A hub-motor wheel turns on this standing axle, which is held from the robot's side only. Positions are from the tyre's middle. Inboard, a saddle with a reamed 15 mm bore grips it from 74 to 120 mm, and a steel plate 14 wide presses on it from below at 97. Two 6203 bearings, 17 mm bore, sit from 21 to 33 inboard and 17 to 29 outboard, with a lip seal for a 17 mm shaft from 33.5 to 40.5 inboard. The motor's carrier, bored 20 mm with a 6 mm keyway, fills 2 inboard to 14 outboard. A 6 mm cable must leave the motor, between carrier and inner bearing, for the axle's inboard end. A drop off a step puts 800 N on the tyre, and the motor gives 15 N m. Yearly need: 1,200.

The bore for the cable and the 15 mm limit in the saddle leave little section, so the material is quenched and tempered 42CrMo4, yielding above 650 MPa. It is turned, then milled, with ground bearing seats.

With an 8.5 mm bore, the shank has 297 mm³ of section modulus. At the saddle's mouth it sees 800 × 74 / 297 = 199 MPa. The notch for the plate, with its flat 6.2 mm from centre, lies inside the saddle; even with the full moment it would see about 225.

The load stands still on the inner rings, so their seats are a sliding fit and the wheel closes without forcing the balls. A 23 mm collar stops the inner bearing and the carrier. A keyway takes the torque, and a circlip groove holds the carrier.

The cable enters by a slot 7 x 16 mm in the collar, on the side away from the keyway. A 3 mm cone from shank to seat leads the seal's lip on.

The model, in OpenSCAD:

```openscad
// Axle. z runs outward along it from the tyre's middle, and -y is down.

$fn = 96;

TRACK = 392;
SADDLE_X = 99;
SADDLE_L = 46;
SADDLE_CHAMFER = 0.5;
TORQUE_PLATE_W = 14;
BEARING_BORE = 17;
BEARING_W = 12;
JOURNAL_R = (BEARING_BORE - 0.012) / 2;
INNER_BEARING_Z = -33;
OUTER_BEARING_Z = 17;
END_PLAY = 0.2;  // so that the cover's screws cannot load the bearings
OUTER_SHOULDER_Z = OUTER_BEARING_Z - END_PLAY;
AXLE_END = 30;
AXLE_D = 15;
AXLE_PLAY = 0.04;
AXLE_BORE = 8.5;
AXLE_COLLAR_D = 23;
AXLE_SEAT_D = 20;
// the notch in which the torque plate bears
AXLE_FLAT_Y = 6.2;
AXLE_FLAT_L = TORQUE_PLATE_W + 0.5;
AXLE_FLAT_Z = SADDLE_X - TRACK / 2;
AXLE_START = AXLE_FLAT_Z - SADDLE_L / 2;
// 19 degrees: it leads the seal's lip on, and stops in the saddle's mouth
AXLE_CONE_Z = AXLE_START + SADDLE_L - SADDLE_CHAMFER;
AXLE_CONE_L = 3;
CARRIER_Z0 = -2;
CARRIER_Z1 = 14;
CLIP_GROOVE_D = 19;
CLIP_GROOVE_W = 1.3;
KEY_W = 6;
KEY_L = 14;
KEY_Z = 6;
KEYWAY_DEPTH = 3.5;
CABLE_SLOT_W = 7;
CABLE_SLOT_L = 16;
CABLE_SLOT_Z = -11.5;

eps = 0.01;

// The point at distance d from p on the way to q.
function toward(p, q, d) =
    let (v = [q[0] - p[0], q[1] - p[1]])
    [p[0], p[1]] + d * v / norm(v);

// An outline through points (u, v); a third number chamfers that corner.
function outline(points) =
    let (n = len(points))
    [for (i = [0 : n - 1])
        let (p = points[i], before = points[(i + n - 1) % n], after = points[(i + 1) % n])
        each len(p) > 2 ? [toward(p, before, p[2]), toward(p, after, p[2])] : [p]];

// A round piece from half its section (r, z).
module turned(points) {
    rotate_extrude() polygon(outline(points));
}

module sleeve(outer, inner, z0, z1) {
    turned([[inner / 2, z0], [outer / 2, z0], [outer / 2, z1], [inner / 2, z1]]);
}

// A slot along y, centred; l is its overall length.
module slot(l, w) {
    hull()
        for (y = [-1, 1] * (l - w) / 2)
            translate([0, y]) circle(d = w);
}

COLLAR_Z = INNER_BEARING_Z + BEARING_W;
AXLE_SHANK_R = (AXLE_D - AXLE_PLAY) / 2;
AXLE_SEAT_R = AXLE_SEAT_D / 2 - 0.01;
AXLE_INNER_END = [
    [AXLE_SHANK_R, AXLE_START, 1],
    [AXLE_SHANK_R, AXLE_CONE_Z],
    [JOURNAL_R, AXLE_CONE_Z + AXLE_CONE_L],
    [JOURNAL_R, COLLAR_Z],
    [AXLE_COLLAR_D / 2, COLLAR_Z, 0.4]
];
AXLE_OUTER_END = [
    [AXLE_COLLAR_D / 2, CARRIER_Z0, 0.3],
    [AXLE_SEAT_R, CARRIER_Z0],
    [AXLE_SEAT_R, OUTER_SHOULDER_Z, 0.3],
    [JOURNAL_R, OUTER_SHOULDER_Z],
    [JOURNAL_R, AXLE_END, 0.8]
];

module axle() {
    difference() {
        turned(concat(
            [[AXLE_BORE / 2, AXLE_START, 0.5]],
            AXLE_INNER_END,
            AXLE_OUTER_END,
            [[AXLE_BORE / 2, AXLE_END, 0.5]]
        ));

        // clip groove
        sleeve(AXLE_SEAT_D + 2, CLIP_GROOVE_D, CARRIER_Z1, CARRIER_Z1 + CLIP_GROOVE_W);

        // torque plate's notch
        translate([-AXLE_D / 2, -AXLE_FLAT_Y - AXLE_D, AXLE_FLAT_Z - AXLE_FLAT_L / 2])
            cube([AXLE_D, AXLE_D, AXLE_FLAT_L]);

        // keyway
        translate([0, -(AXLE_SEAT_D / 2 - KEYWAY_DEPTH), KEY_Z])
            rotate([90, 0, 0])
                linear_extrude(KEY_W) slot(KEY_L, KEY_W);

        // cable slot, from the bore out through the collar
        translate([0, 0, CABLE_SLOT_Z])
            rotate([-90, 0, 0])
                linear_extrude(AXLE_COLLAR_D) slot(CABLE_SLOT_L, CABLE_SLOT_W);
    }
}

axle();
```
